Background: the rail is the backbone of a crawler's track. The chain runs above and below it, and everything else in the track is fixed to it. x is measured from the idler axis, y up from the line through both axles, which are 571.5 mm apart.

- Side plates lie flat on both faces, 14 mm apart.
- Outer plate: M4 screws at (58, 0), (296, 0), (530, -6), (538, 6).
- Inner plates: M5 screws at x = 42, 74, 492, 518; 4 mm dowels at x = 50, 90, 505, 538, all at y = 0.
- Mounting: M6 screws at (127, -9) and (430, -9).
- The toothed wheels on both axles reach 23.7 mm from their axes, and the idler can be moved 5 mm either way along x.
- The chain's plates run 16.9 mm above and below the centre line. Sliding guides at least 6 mm thick fit between, each held by five M3 screws 98 mm apart about x = 278.5. They can be notched 21 mm long and 3.2 mm deep at the mountings.
- Either axle may carry 87 N vertically.
- The same part serves left and right; 300 a year, used under water.

With 16.9 mm to the chain and 6 mm needed for a guide, the rail can be just under 22 mm high. I make it 21 mm, which leaves 6.4 mm for each guide.

The mounting holes then cause trouble. A 6.2 mm hole at y = -9 reaches down to -12.1, past the lower edge at -10.5. So a lug 20 mm long and 3 mm deep stands under each hole and leaves 1.4 mm of wall. The guides' notches clear the lugs.

The worst bending is at the rear mounting: 87 N x 141 mm = 12.3 N m. Counting only the 16.4 mm of metal above the hole, that is 20 MPa, which 6061-T6 carries easily.

The blank is sawn from flat bar, 513 mm long, and its lower edge is milled down on both sides of each lug, out to the ends. All cross holes go straight through, so the same rail serves the other side with its other face outward. It is anodised.

The part in CadQuery (millimetres):

```python
"""Rail."""

import cadquery as cq

PLATE_SCREWS = [(58, 0), (296, 0), (530, -6), (538, 6)]
MOUNT_X = (127, 430)
MOUNT_DROP = 9
RAIL_FROM, RAIL_TO, RAIL_W, RAIL_H = 31, 544, 14, 21
RAIL_LUG_L = 20
RAIL_LUG_H = 3
RAIL_L, RAIL_MID = RAIL_TO - RAIL_FROM, (RAIL_FROM + RAIL_TO) / 2
GUIDE_X = sum(MOUNT_X) / 2
GUIDE_PITCH = 98
GUIDE_SCREWS = [GUIDE_X + k * GUIDE_PITCH for k in range(-2, 3)]
GUIDE_TAP = 7
TENSION_SCREWS = (42, 74)
BEARING_SCREWS = (492, 518)
LONG_DOWELS = (50, 538)
SHORT_DOWELS = (90, 505)
MOUNT_FIT = 6.2
PIN_D = 4


lugs = (
    cq.Workplane("XY")
    .pushPoints([(x, -RAIL_H / 2) for x in MOUNT_X])
    .box(RAIL_LUG_L, 2 * RAIL_LUG_H, RAIL_W)
)

rail = (
    cq.Workplane("XY")
    .center(RAIL_MID, 0)
    .box(RAIL_L, RAIL_H, RAIL_W)
    .union(lugs)
    .faces(">Z")
    .workplane(origin=(0, 0, 0))
    .pushPoints(PLATE_SCREWS)
    .hole(4)
    .pushPoints([(x, 0) for x in TENSION_SCREWS + BEARING_SCREWS])
    .hole(5)
    .pushPoints([(x, 0) for x in LONG_DOWELS + SHORT_DOWELS])
    .hole(PIN_D)
    .pushPoints([(x, -MOUNT_DROP) for x in MOUNT_X])
    .hole(MOUNT_FIT)
)

for side in (1, -1):
    rail = rail.cut(
        cq.Workplane("XZ", origin=(0, side * RAIL_H / 2, 0))
        .pushPoints([(x, 0) for x in GUIDE_SCREWS])
        .circle(3 / 2)
        .extrude(side * GUIDE_TAP)
    )

result = rail
```
